- Front end of a servo motor: carries it on the machine, holds front bearing and shaft seal, closes the stator. 50,000 a year.
- Datum: mounting face and shaft axis, rearward positive, mm.
- Machine: 130 square, spigot 110 h7 by 5, four M10 cap screws (heads 16) on a 145 circle at 45°.
- Bearing 52 outside, from 4.5 to 19.5. A plate 70 across clamps it from behind with four M3 on a 59 circle at 45°.
- Seal 66 across, from -4.5 to 0.5.
- Stator face at 29. Its round end, 116 h7, reaches 4 further forward, with a 1.5 cord O-ring round it.
- Four M5 tie screws on a 128 circle, from 28.5°; heads below the mounting face.
- Winding reaches forward to 12.5, between radii 39.4 and 56.8; its plate, 115 across, to 22.5.
- Bearing load 1,050 N across, 200 N along; torque 32 N m. Coolant spray.

Bearing, seal, spigot and stator must share one axis, so one piece carries them all. At 50,000 a year I die-cast it in A380 with 0.5 mm of stock on the seats, then turn it from both sides.

The flange is 7 mm thick, with round pads rising to 12 mm under the M10 heads. A hub with about 5 mm of wall surrounds the bearing, and the space round it takes the winding. Four low ribs tie hub to rim. The hub ends at 19.3, so the bearing stands 0.2 mm proud and the plate clamps the bearing, not the hub. Four lugs, turned to 70.2 mm, centre that plate.

The stator's register is 116.05 mm. A step at its mouth, 1.15 mm deep, squeezes the 1.5 mm O-ring by 23 %. Counterbores 5.5 mm deep sink the 5 mm tie-screw heads. Pockets core out the thick lobes. The mounting holes are cast to size, 11 mm at the face and wider behind.

The model, in CadQuery:

```python
"""Front housing."""

import math
import cadquery as cq

FRAME = 130
FLAT = 71
VALLEY_SLOPE = 23
VALLEY_RADIUS = 18
LOBE_RADIUS = 3
CORE_Z = 29
FLANGE_T, FLANGE_CORNER_D, FLANGE_CORNER_RADIUS = 7, 165, 4
SPIGOT_D, SPIGOT_H = 110, 5
MOUNT_CIRCLE, MOUNT_D = 145, 11
PAD_D, PAD_Z, PAD_DRAFT = 18, 12, 10
TIE_CIRCLE, TIE_ANGLE = 128, 28.5
TIE_HOLE, TIE_BORE, TIE_SEAT_Z = 5.5, 9.5, 5.5
STOCK = 0.5  # left on the castings where they are machined
FRONT_DRAFT = 0.9
CORE_DRAFT = 1.5
ROOM_R, ROOM_DRAFT = 57.7, 1.2
REGISTER_BORE, REGISTER_DEPTH = 116.05, 7  # deep enough for the end insulator's plate too
POCKET_CIRCLE, POCKET_ANGLE, POCKET_D, POCKET_DEPTH = 129, 31, 6.6, 24  # they core out the lobes
POCKET_TAIL = 128
POCKET_TAIL_ANGLE = 20.5
POCKET_TAIL_D = 4.8
RIB_T, RIB_ROOT = 3, 1
GLAND_D = 120.4
GLAND_DEPTH = 1.15
LEAD_IN = 0.5
SEAL_D, SEAL_Z = 66, -4.5
SEAL_W = 5
FRONT_BEARING = (25, 52, 15, 33.6)  # 6205: bore, outside, width, inner ring
FRONT_BEARING_Z, FRONT_SHOULDER_D = 4.5, 46
KEEPER_Z = FRONT_BEARING_Z + FRONT_BEARING[2]
FRONT_HUB_R, FRONT_HUB_Z, FRONT_RIB_Z = 31, KEEPER_Z - 0.2, 9.5  # the bearing stands proud, so the keeper clamps it
KEEPER_OD = 70
KEEPER_CIRCLE = 59
KEEPER_PLAY = 0.2
LUG_R, LUG_W, LUG_Z = 39, 5, KEEPER_Z + 1.5  # four lugs round the hub centre the keeper
KEEPER_PILOT_R = (KEEPER_OD + KEEPER_PLAY) / 2
TAP_DEPTH = {2.5: 6.5, 3: 8.5, 4: 9.5, 5: 13}  # full thread by screw size
TAP_DRILL = {2.5: 2.05, 3: 2.5, 4: 3.3, 5: 4.2}
TAP_RUN_OUT = 2.5


def tan(degrees):
    return math.tan(math.radians(degrees))


def polar(radius, degrees):
    return radius * math.cos(math.radians(degrees)), radius * math.sin(math.radians(degrees))


def pattern(circle, start, count=4):
    return [polar(circle / 2, start + 360 * k / count) for k in range(count)]


MOUNT_SPOTS = pattern(MOUNT_CIRCLE, 45)
TIE_SPOTS = pattern(TIE_CIRCLE, TIE_ANGLE)
TIE_LOBE_TAILS = pattern(POCKET_TAIL, POCKET_TAIL_ANGLE)
KEEPER_SPOTS = pattern(KEEPER_CIRCLE, 45)


def level(z):
    return cq.Workplane("XY", origin=(0, 0, z))


def section(points):
    """A half section revolved about z, from corners (radius, z) or (radius, z, fillet)."""
    return cq.Workplane("XZ").placeSketch(outline(points)).revolve(360, (0, 0, 0), (0, 1, 0))


def body_corners():
    """The twelve corners (x, y, radius) of the body's outline."""
    half, flat = FRAME / 2, FLAT / 2
    valley = (flat + half * tan(VALLEY_SLOPE)) / (1 + tan(VALLEY_SLOPE))
    quarter = [(half, flat, LOBE_RADIUS), (valley, valley, VALLEY_RADIUS), (flat, half, LOBE_RADIUS)]
    return [(*turned(x, y, 90 * k), r) for k in range(4) for x, y, r in quarter]


def turned(x, y, degrees):
    c, s = polar(1, degrees)
    return x * c - y * s, x * s + y * c


def outline(corners):
    """A sketch from corners (x, y) or (x, y, fillet)."""
    sketch = cq.Sketch().face(cq.Wire.makePolygon([cq.Vector(c[0], c[1], 0) for c in corners], close=True))
    for x, y, radius in [c for c in corners if len(c) == 3]:
        sketch = sketch.reset().vertices(cq.selectors.NearestToPointSelector((x, y, 0))).fillet(radius)
    return sketch.reset()


def cones(spots, z, d, depth, draft, way=1):
    """Bosses or core pins that start d wide at height z and narrow upward (way 1) or downward (way -1)."""
    return cq.Workplane(obj=cq.Compound.makeCompound([
        cq.Solid.makeCone(d / 2, d / 2 - depth * tan(draft), depth, cq.Vector(x, y, z), cq.Vector(0, 0, way))
        for x, y in spots
    ]))


def lobe_pockets(hand, z, depth):
    """Pear-shaped pockets in the four lobes of the tie screws (hand 1) or in the four others (hand -1)."""
    head, tail = polar(POCKET_CIRCLE / 2, hand * POCKET_ANGLE), polar(POCKET_TAIL / 2, hand * POCKET_TAIL_ANGLE)
    big, small = POCKET_D / 2, POCKET_TAIL_D / 2
    along = math.degrees(math.atan2(tail[1] - head[1], tail[0] - head[0]))
    lean = math.degrees(math.acos((big - small) / math.dist(head, tail)))

    def rim(centre, radius, angle):
        x, y = polar(radius, along + angle)
        return centre[0] + x, centre[1] + y

    pear = (
        level(z)
        .moveTo(*rim(head, big, lean))
        .threePointArc(rim(head, big, 180), rim(head, big, -lean))
        .lineTo(*rim(tail, small, -lean))
        .threePointArc(rim(tail, small, 0), rim(tail, small, lean))
        .close()
        .extrude(-depth, taper=2)
    )
    return cq.Workplane(obj=cq.Compound.makeCompound([
        pear.val().rotate(cq.Vector(0, 0, 0), cq.Vector(0, 0, 1), 90 * k) for k in range(4)
    ]))


def tapped_hole(size):
    """A blind tapped hole below z = 0: the thread at its major diameter, then the tap drill's run-out and point."""
    thread, drill, r = TAP_DEPTH[size], TAP_DEPTH[size] + TAP_RUN_OUT, TAP_DRILL[size] / 2
    return section([(0, 0), (size / 2, 0), (size / 2, -thread), (r, -thread), (r, -drill), (0, -drill - r * tan(20))])


def register_cut(face_z, way):
    """The stator's register with its lead-in and the O-ring's step, as corners (radius, z) from the face inward."""
    r, gland = REGISTER_BORE / 2, face_z + way * GLAND_DEPTH
    return [(GLAND_D / 2, face_z), (GLAND_D / 2, gland), (r + 0.3, gland), (r, gland + way * 0.3), (r, face_z + way * REGISTER_DEPTH)]


def at_rib_root(edge):
    """Whether an edge joins a rib to the floor, the hub or the wall; the ribs' long top edges do not."""
    box, centre = edge.BoundingBox(), edge.Center()
    across = min(max(abs(box.xmin), abs(box.xmax)), max(abs(box.ymin), abs(box.ymax)))
    return (
        across < RIB_T
        and FRONT_HUB_R - 1 < math.hypot(centre.x, centre.y) < ROOM_R + 1
        and box.zmin > -2 * STOCK
        and box.zmax < FRONT_RIB_Z + STOCK
        and edge.Length() < (ROOM_R - FRONT_HUB_R) / 2
    )


def at_boss_root(edge):
    """Whether an edge joins a keeper screw's boss to the side of the hub."""
    centre = edge.Center()
    return (
        edge.geomType() != "LINE"
        and 2 < centre.z < FRONT_HUB_Z
        and math.hypot(centre.x, centre.y) > FRONT_HUB_R - 1
        and any(math.dist((centre.x, centre.y), spot) < 6 for spot in KEEPER_SPOTS)
    )


def front_casting():
    """The front housing as it leaves the die."""
    face, back, hub = -STOCK, CORE_Z + STOCK, FRONT_HUB_Z + STOCK
    flange = (
        cq.Sketch()
        .rect(FRAME, FRAME)
        .circle(FLANGE_CORNER_D / 2, mode="i")
        .reset()
        .vertices()
        .fillet(FLANGE_CORNER_RADIUS)
        .reset()
    )
    casting = level(face).placeSketch(flange).extrude(FLANGE_T - face, taper=FRONT_DRAFT)
    casting = casting.union(level(face).placeSketch(outline(body_corners())).extrude(back - face, taper=FRONT_DRAFT))
    casting = casting.union(cones(MOUNT_SPOTS, FLANGE_T, PAD_D, PAD_Z - FLANGE_T, PAD_DRAFT))
    casting = casting.union(cones([(0, 0)], face, SPIGOT_D + 3 * STOCK, SPIGOT_H, 3, way=-1))
    # room for the end turns, round the bearing's hub
    casting = casting.cut(section([(ROOM_R, back), (ROOM_R - (back - 4) * tan(ROOM_DRAFT), 4, 2), (50, face, 3), (39.5, face, 3), (FRONT_HUB_R + 0.6, 7.5, 3),
                                   (FRONT_HUB_R, hub), (0, hub), (0, back)]))
    ribs = (
        level(face)
        .polarArray((FRONT_HUB_R + ROOM_R) / 2, 0, 360, 4)
        .rect(ROOM_R - FRONT_HUB_R + 4, RIB_T + 1)
        .extrude(FRONT_RIB_Z - face, taper=2.5)
    )
    casting = casting.union(ribs).edges().filter(at_rib_root).fillet(RIB_ROOT)
    # bosses round the keeper's screws
    casting = casting.union(cones(KEEPER_SPOTS, 2, 10.5, hub - 2, 2.5)).edges().filter(at_boss_root).fillet(RIB_ROOT)
    # the keeper's lugs
    lugs = (
        cq.Sketch()
        .parray((FRONT_HUB_R - 2 + LUG_R) / 2, 0, 360, 4)
        .rect(LUG_R - FRONT_HUB_R + 2, LUG_W)
        .reset()
        .vertices()
        .fillet(1)
        .reset()
    )
    casting = casting.union(level(face).placeSketch(lugs).extrude(LUG_Z + STOCK - face, taper=2))
    casting = casting.cut(cones([(0, 0)], LUG_Z + STOCK, 2 * (KEEPER_PILOT_R - STOCK), LUG_Z - FRONT_HUB_Z, 3, way=-1))
    seal, shoulder, seat = SEAL_D / 2 - STOCK, FRONT_SHOULDER_D / 2 - STOCK, FRONT_BEARING[1] / 2 - STOCK
    casting = casting.cut(section([(0, face - SPIGOT_H), (seal + 0.1, face - SPIGOT_H), (seal - 0.2, SEAL_Z + SEAL_W - STOCK, 0.8), (shoulder + 0.1, SEAL_Z + SEAL_W - STOCK),
                                   (shoulder - 0.2, FRONT_BEARING_Z + STOCK), (seat - 0.3, FRONT_BEARING_Z + STOCK, 0.8), (seat + 0.2, hub), (0, hub)]))
    casting = casting.cut(lobe_pockets(-1, back, POCKET_DEPTH))
    casting = casting.cut(lobe_pockets(1, back, POCKET_DEPTH - 5))
    casting = casting.cut(cones(TIE_LOBE_TAILS, back, POCKET_TAIL_D - 0.2, POCKET_DEPTH, 2, way=-1))
    # cored leads for the counterbores
    casting = casting.cut(cones(TIE_SPOTS, face, TIE_BORE - 1, TIE_SEAT_Z, 4))
    # cored leads for the tap drills
    casting = casting.cut(cones(KEEPER_SPOTS, hub, TAP_DRILL[3], 7, 2, way=-1))
    # cast to size
    return casting.cut(cones(MOUNT_SPOTS, PAD_Z, MOUNT_D + 2 * PAD_Z * tan(CORE_DRAFT), PAD_Z - face, CORE_DRAFT, way=-1))


SPIGOT_CUT = [(SPIGOT_D / 2 - 0.8, -SPIGOT_H), (SPIGOT_D / 2, 0.8 - SPIGOT_H), (SPIGOT_D / 2, 0)]
SEAL_CUT = [(SEAL_D / 2 + LEAD_IN, -SPIGOT_H), (SEAL_D / 2, LEAD_IN - SPIGOT_H), (SEAL_D / 2, SEAL_Z + SEAL_W), (FRONT_SHOULDER_D / 2, SEAL_Z + SEAL_W), (FRONT_SHOULDER_D / 2, FRONT_BEARING_Z)]
FRONT_SEAT_CUT = [(FRONT_BEARING[1] / 2 + LEAD_IN, FRONT_HUB_Z), (FRONT_BEARING[1] / 2, FRONT_HUB_Z - LEAD_IN), (FRONT_BEARING[1] / 2, FRONT_BEARING_Z)]
KEEPER_PILOT_CUT = [(LUG_R, LUG_Z), (KEEPER_PILOT_R + LEAD_IN, LUG_Z), (KEEPER_PILOT_R, LUG_Z - LEAD_IN), (KEEPER_PILOT_R, FRONT_HUB_Z)]

far, before, behind = FLANGE_CORNER_D, -2 * SPIGOT_H, CORE_Z + 5
# flange face, spigot, seal seat, bearing seat, hub face, keeper's pilot, register and stator face, all turned
housing = front_casting().cut(
    section([(0, before), (far, before), (far, 0), *SPIGOT_CUT[::-1], *SEAL_CUT, *FRONT_SEAT_CUT[::-1], *KEEPER_PILOT_CUT[::-1],
             (LUG_R, CORE_Z - REGISTER_DEPTH), *register_cut(CORE_Z, -1)[::-1], (far, CORE_Z), (far, behind), (0, behind)])
)
housing = housing.cut(level(0).pushPoints(TIE_SPOTS).circle(TIE_HOLE / 2).extrude(CORE_Z))
housing = housing.cut(level(0).pushPoints(TIE_SPOTS).circle(TIE_BORE / 2).extrude(TIE_SEAT_Z))
for x, y in KEEPER_SPOTS:
    housing = housing.cut(tapped_hole(3).translate((x, y, FRONT_HUB_Z)))

result = housing
```
